Finger bone between knuckle and middle joint, for index and ring finger: 2,000 a year. Datum: knuckle axis; y to the palm, z to the middle joint, 34 mm away.

- Knuckle: turns on a block 8.3 mm wide; the 2.5 mm pin must stay fast in your part.
- Middle joint: the outer segment, 8.3 wide, turns on a removable 2.48 mm pin.
- Drive: a link with a head 8 mm wide pulls a 2 mm cross pin at (11.3, 8.8) with 465 N.
- Coupling link: runs inside you from (−3.8, 5.3) to (5.5, 37.2), up to 6.1 wide at the knuckle and 4.4 along its shank.
- Return spring: one leg presses on your back wall from inside, below the middle joint.

A blow on the back must fold the finger at least 30° without moving the drive link. The middle joint carries 460 N. Neighbouring fingers leave 16 mm of width.

Two links and a spring meet inside this bone, so it is a shell around a channel 8.6 mm wide. That gives 0.15 mm each side of the 8.3 mm neighbours. The outside is 14.4 mm at its widest.

The drive pin runs in a curved slot, 2.2 mm wide, centred on the knuckle. Pulling, the pin sits at its lower end. A blow lets the segment turn 32° while the pin stays where it is.

At the middle joint two ears, 12.8 mm over their faces, carry 460 N on 2 × 2.1 × 2.5 mm, or 44 MPa. Their hole is 2.5 mm so that the pin can come out. The knuckle's hole is reamed to 2.48 mm and grips its pin. The back wall stays closed where the spring presses, and opens near the knuckle for the coupling link.

Investment casting in A356 gives the curved skin and the channel in one piece. Only the pin holes are reamed afterwards.

The model, in FreeCAD:

```python
"""First segment. Origin on the knuckle, z toward the middle joint."""

import math
import FreeCAD as App
import Part
from FreeCAD import Vector

LEAN = 13  # of the open first segment
DRIVE_PIN = (13, 6)
SLOT_ARC = 32
CHANNEL = 4.3
FORK_HALF = 6.4
EAR_BLEND = 0.5
NOTCH_HALF = 3.3
RAMP_HALF = 2.6
PIVOT_D = 2.5
PIN_D = 2
PIN_GRIP = 0.02
PIVOT_SEAT = PIVOT_D - PIN_GRIP
CHANNEL_BACK = -2.55


def block(x0, x1, y0, y1, z0, z1):
    return Part.makeBox(x1 - x0, y1 - y0, z1 - z0, Vector(x0, y0, z0))


def outline(*corners):
    """A face through corners (u, v) or (u, v, radius)."""
    points, ends, edges = [Vector(c[0], c[1], 0) for c in corners], [], []
    for k, (corner, p) in enumerate(zip(corners, points)):
        if len(corner) < 3:
            ends.append((p,))
            continue
        radius = corner[2]
        a, b = (points[k - 1] - p).normalize(), (points[(k + 1) % len(points)] - p).normalize()
        half = math.acos(a.dot(b)) / 2
        reach = radius / math.tan(half)
        middle = p + (a + b).normalize() * (radius / math.sin(half) - radius)
        ends.append((p + a * reach, middle, p + b * reach))
    for k, end in enumerate(ends):
        edges.append(Part.LineSegment(ends[k - 1][-1], end[0]).toShape())
        if len(end) == 3:
            edges.append(Part.Arc(*end).toShape())
    return Part.Face(Part.Wire(edges))


def polar(radius, angle):
    return Vector(radius * math.cos(angle), radius * math.sin(angle), 0)


def belt(*wheels):
    """The face inside a belt laid anticlockwise round wheels (u, v, radius)."""
    def point(k, angle):
        u, v, radius = wheels[k]
        return Vector(u, v, 0) + polar(radius, angle)

    leave = []
    for k, (u, v, radius) in enumerate(wheels):
        u0, v0, radius0 = wheels[k - 1]
        leave.append(math.atan2(v - v0, u - u0) - math.acos((radius0 - radius) / math.hypot(u - u0, v - v0)))
    edges = []
    for k, on in enumerate(leave):
        wrap = (leave[(k + 1) % len(leave)] - on) % math.tau
        edges.append(Part.LineSegment(point(k - 1, on), point(k, on)).toShape())
        edges.append(Part.Arc(point(k, on), point(k, on + wrap / 2), point(k, on + wrap)).toShape())
    return Part.Face(Part.Wire(edges))


def along_x(face, half):
    """A face drawn in (y, z), extruded by half to each side."""
    face.Placement = App.Placement(Vector(-half, 0, 0), App.Rotation(Vector(1, 1, 1), 120))
    return face.extrude(Vector(2 * half, 0, 0))


def blended(prism, radius):
    """A prism along x, with the edges of both its faces rounded."""
    return prism.makeFillet(radius, [e for e in prism.Edges if abs(e.CenterOfMass.x) > 0.1])


def along_y(face, y0, y1):
    """A face drawn in (x, z), from y0 to y1."""
    face.Placement = App.Placement(Vector(0, y0, 0), App.Rotation(Vector(1, 0, 0), 90))
    return face.extrude(Vector(0, y1 - y0, 0))


def along_z(face, z0, z1):
    return face.translated(Vector(0, 0, z0)).extrude(Vector(0, 0, z1 - z0))


def cross_bore(pin, d, half, lead_in=0.3):
    """A reamed hole along x through a limb, countersunk on the side from which its pin comes."""
    at, along = Vector(half, *pin), Vector(-1, 0, 0)
    sink = round(d + 2 * lead_in, 1)
    hole = Part.makeCylinder(d / 2, 2 * half + 0.4, at, along)
    return hole.fuse(Part.makeCone(sink / 2, d / 2, (sink - d) / 2, at, along))


def eased(rows, steps, s):
    """The row at s along curves that pass through the given rows, so many steps apart, and never overshoot them."""
    rates = [[(v - u) / h for u, v in zip(a, b)] for a, b, h in zip(rows, rows[1:], steps)]
    slopes = [rates[0]]
    for a, b in zip(rates, rates[1:]):
        slopes.append([2 * p * q / (p + q) if p * q > 0 else 0 for p, q in zip(a, b)])
    slopes.append(rates[-1])
    k = 0
    while k < len(steps) - 1 and s > steps[k]:
        s, k = s - steps[k], k + 1
    t, h = s / steps[k], steps[k]
    return [(1 + 2 * t) * (1 - t) ** 2 * a + t * (1 - t) ** 2 * h * p + t * t * (3 - 2 * t) * b + t * t * (t - 1) * h * q
            for a, b, p, q in zip(rows[k], rows[k + 1], slopes[k], slopes[k + 1])]


def limb(rows, fullness=2.5, widest=0.5, count=22):
    """A smooth solid along z through rows (z, half width, back, front). fullness 2 is an ellipse; widest counts from the back."""
    steps = [math.hypot(b[0] - a[0], max(abs(v - u) for u, v in zip(a[1:], b[1:]))) for a, b in zip(rows, rows[1:])]
    unit = []
    for k in range(20):
        t = math.tau * (k + 0.5) / 20
        u, v = math.sin(t), math.cos(t)
        r = (abs(u) ** fullness + abs(v) ** fullness) ** (1 / fullness)
        unit.append((u / r, v / r))
    sections = []
    for k in range(count):
        z, half, back, front = eased(rows, steps, k * sum(steps) / (count - 1))
        mid = back + widest * (front - back)
        points = [Vector(half * u, mid + v * (front - mid if v > 0 else mid - back), z) for u, v in unit]
        curve = Part.BSplineCurve()
        curve.interpolate(Points=points, PeriodicFlag=True, Parameters=[float(i) for i in range(21)])
        sections.append(Part.Wire([curve.toShape()]))
    return Part.makeLoft(sections, True, False, False, 8)


def first_segment_bores(length):
    return [cross_bore((0, 0), PIVOT_SEAT, 7.2, 0.4), cross_bore((0, length), PIVOT_D, FORK_HALF, 0.2)]


def first_segment_cores(length):
    """The channel with the notch at the knuckle, the open top, and the window in the front."""
    wall = CHANNEL_BACK  # the return spring bears here
    channel = along_z(outline((-CHANNEL, wall, 1.8), (CHANNEL, wall, 1.8), (CHANNEL, 20), (-CHANNEL, 20)), -30, length + 30)
    lower = channel.common(along_x(outline((-9, -30), (19, -30), (19, 11), (12.6, 11), (9.3, length - 15), (-9, length - 15)), 9))
    notch = 0.25 * length + 5.2
    # Room for the coupling link
    ramp = along_x(outline((wall - 1, 0), (0, 0), (0, notch + 5), (wall, notch + 5), (wall - 1, notch)), RAMP_HALF)
    lower = lower.fuse([
        block(-CHANNEL, CHANNEL, -9, 3, -30, 5),
        block(-NOTCH_HALF, NOTCH_HALF, -9, 3, -30, notch),
        block(-2, 2, 3, 19, -30, 12),
        ramp,
    ]).removeSplitter()
    upper = channel.common(block(-9, 9, -9, 19, length - 15, length + 30))
    upper = upper.fuse(block(-CHANNEL, CHANNEL, -9, 3, length - 3.8, length + 30)).removeSplitter()
    window = along_y(outline((-2, 13.3, 0.6), (2, 13.3, 0.6), (2, 16.8, 0.6), (-2, 16.8, 0.6)), 9, 40)
    return [lower, upper, window]


def slot_arc(radius, start, end, width):
    """The face of a round-ended slot along an arc about the origin."""
    r, middle = width / 2, (start + end) / 2
    inner, outer = radius - r, radius + r
    return Part.Face(Part.Wire([
        Part.Arc(polar(outer, start), polar(outer, middle), polar(outer, end)).toShape(),
        Part.Arc(polar(outer, end), polar(radius, end) + polar(r, end + math.pi / 2), polar(inner, end)).toShape(),
        Part.Arc(polar(inner, end), polar(inner, middle), polar(inner, start)).toShape(),
        Part.Arc(polar(inner, start), polar(radius, start) + polar(r, start - math.pi / 2), polar(outer, start)).toShape(),
    ]))


length = 34

rows = ((-5, 7.1, -5.4, 16), (3, 7.2, -5.4, 16), (11, 6.9, -4.9, 15.4), (0.6 * length, 6.3, -4.4, 12.8), (length - 6, 6.7, -4.2, 11), (length - 3, 6.6, -4, 10.5))
segment = limb(rows, 3.4, 0.4, 12)
segment = segment.common(along_x(outline((-3.3, -3.4, 3.6), (2.4, -3.4, 4), (8, 4, 5), (14.5, 6.5, 2.5), (17, 12), (14, length - 16), (6, length - 12, 6), (2.5, length - 3.8), (-3.2, length - 3.8), (-7, length - 11), (-7, 10)), 9))
segment = segment.fuse(blended(along_x(belt((0, length, 3.1), (0.8, length - 6, 2.4)), FORK_HALF), EAR_BLEND)).removeSplitter()
segment = segment.cut(first_segment_cores(length)).removeSplitter()

# a blow folds the finger while the drive pin runs up this slot
pin = math.atan2(DRIVE_PIN[1], DRIVE_PIN[0]) + math.radians(LEAN)
slot = slot_arc(math.hypot(*DRIVE_PIN), pin, pin + math.radians(SLOT_ARC), PIN_D + 0.2)
segment = segment.cut(along_x(slot, 9))
segment = segment.cut(first_segment_bores(length))

result = segment.removeSplitter()
Part.show(result)
```
